A bracing strut on an aircraft's rotor arm needs an end fitting at the cabin, where it turns on a bought spherical bearing: outer ring 19 mm across and 9 mm wide, ball 12 mm wide on an 8 mm bore. From the bearing's centre, the strut's tube (40 mm outside, 1.2 mm wall) begins 80 mm out. Two flat lugs clamp the ball, 12.4 mm apart, and reach up to 17 mm along the strut; the frame's side is 52 mm away, and the next strut's bearing 56 mm. The strut carries 550 N either way and tilts up to 2 degrees between the lugs as the arm flexes. Twenty fittings a year will do.

The fitting changes from a 40 mm tube to a 9 mm tongue, so I turn it from 6061 bar and mill two flats. The tongue is as thick as the bearing's ring, which leaves 1.5 mm to each lug once the bolt has drawn them onto the 12 mm ball. That allows more than 4 degrees of tilt, twice what is asked. The flats run 24 mm out from the centre, past the lugs.

The eye is 18.98 mm, a press fit for the ring, with a 0.5 mm chamfer on one side to start it. The metal round it is 5.5 mm wide: 550 / (2 × 5.5 × 9) = 5.6 MPa.

At the other end a socket of 40.4 mm bore takes 45 mm of tube, with 0.2 mm all round for adhesive, and a 5 mm cross hole for a pin as a second hold. From the socket a 25 mm hole runs on into the 30 mm neck, because the load is small and solid metal there would only be weight.

CAD program (build123d, mm):

```python
"""Diagonal root end. Its bearing lets the strut tilt as the arm flexes, so that the lugs don't bend the frame's side. The race is pressed in flush, with retaining compound."""

import math
from build123d import *

PIN_HOLE = 8.2
RACE_D = 19
RACE_W = 9
ARM_END = dict(tip=-13, flat=24, neck_end=66, mouth=125, tongue=14, neck=30, d=46, bore=40.4, depth=45, way=25, pin=5)
ROOT_END = {**ARM_END, "tip": -15, "tongue": RACE_W, "eye": RACE_D - 0.02, "lead_in": 0.5}  # its eye is reamed N7 for the bearing
Y = Vector(0, 1, 0)
HIGH = (Align.CENTER, Align.CENTER, Align.MAX)
BOTH = (1, -1)


def drills(holes):
    """What a list of holes (mouth, direction, diameter, depth) takes away."""
    return [Solid.make_cylinder(d / 2, depth + 1, Plane(Vector(mouth) - Vector(way), z_dir=way)) for mouth, way, d, depth in holes]


def turned(profile, holes=()):
    """A profile of (radius, z) turned about z, with its cross holes."""
    with BuildPart() as piece:
        with BuildSketch(Plane.XZ):
            Polygon(*profile, align=None)
        revolve(axis=Axis.Z)
        if holes:
            add(drills(holes), mode=Mode.SUBTRACT)
    return piece.part


def across(z, d, h, x=0):
    """A hole through both walls that lie h apart along y."""
    return (x, h / 2, z), -Y, d, h


def pin_station(end):
    return end["mouth"] - end["depth"] / 2


def strut_end_profile(tip, neck_end, mouth, neck, d, bore, depth, way, flat, tap=0, **_):
    """The turned blank. A lightening hole runs on from the socket into the neck."""
    floor, cone = mouth - depth, (d - neck) / 2
    inside = [(way / 2, floor), (way / 2, flat + 12), (0, flat + 12 - way / 2 * math.tan(math.radians(20))), (0, tip)] if not tap else [(tap / 2, floor), (tap / 2, tip)]
    return [(neck / 2 - 2, tip), (neck / 2, tip + 2), (neck / 2, neck_end), (d / 2, neck_end + cone), (d / 2, mouth - 1), (d / 2 - 1, mouth), (bore / 2 + 0.5, mouth), (bore / 2, mouth - 0.5), (bore / 2, floor), *inside]


def strut_end_holes(end):
    return [across(pin_station(end), end["pin"], end["d"])] + ([] if end.get("tap") else [across(0, end.get("eye", PIN_HOLE), end["tongue"])])


def strut_end(end):
    with BuildPart() as fitting:
        add(turned(strut_end_profile(**end), strut_end_holes(end)))
        with Locations(*[(0, side * (end["tongue"] / 2 + 10), end["flat"]) for side in BOTH]):
            Box(60, 20, 60, align=HIGH, mode=Mode.SUBTRACT)
    return fitting.part


with BuildPart() as fitting:
    add(strut_end(ROOT_END))
    chamfer(fitting.faces().filter_by(Axis.Y).sort_by(Axis.Y)[-1].inner_wires()[0].edges(), ROOT_END["lead_in"])

result = fitting.part
```
